- End stop of a push rod: cushions first, then stops on metal.
- It sits on a rubber ring, 37 mm outside, 31 mm inside and 3 mm thick, glued to a flat aluminium face with a 26 mm bore.
- The rubber may be squeezed by 1 mm, no more.
- What strikes it: a steel collar, 29 mm outside, on a 25 mm rod that slides through.
- The room round it is 39 mm in diameter.
- Struck at homing speed, then up to 13 kN of steady drive force. Greased.
- 400 needed each year.

The ring has two jobs at different diameters: spread the first touch over the rubber, and carry the final force past it.

A plate 38.5 mm across and 1.5 mm thick covers the rubber. Inside the rubber, a 29.5 mm boss reaches 2 mm further. With 3 mm of rubber it lands on the aluminium after exactly 1 mm.

The boss lies directly behind the 29 mm collar, so the final force runs straight through and does not bend the plate. On the aluminium it has π/4 x (29.5² - 26²) = 153 mm², and 13 kN presses with 85 MPa. The 26 mm bore clears the rod by 0.5 mm all round.

It is turned from 42CrMo4 tube, parted off and tumbled, as a burr could cut the rubber or score the rod.

CAD program (CadQuery, mm):

```python
"""Front stop ring."""

import cadquery as cq

BUMPER_T = 3
BUMPER_GIVE = 1
STOP_T = 1.5
FRONT_STOP = (38.5, 29.5, 26)
STOP_L = STOP_T + BUMPER_T - BUMPER_GIVE


def make_stop_ring(outside, boss, bore):
    """z = 0 is the face that is struck."""
    return (
        cq.Workplane("XY")
        .circle(outside / 2)
        .extrude(STOP_T)
        .faces(">Z")
        .workplane()
        .circle(boss / 2)
        .extrude(STOP_L - STOP_T)
        .faces(">Z")
        .workplane()
        .hole(bore)
    )


result = make_stop_ring(*FRONT_STOP)
```
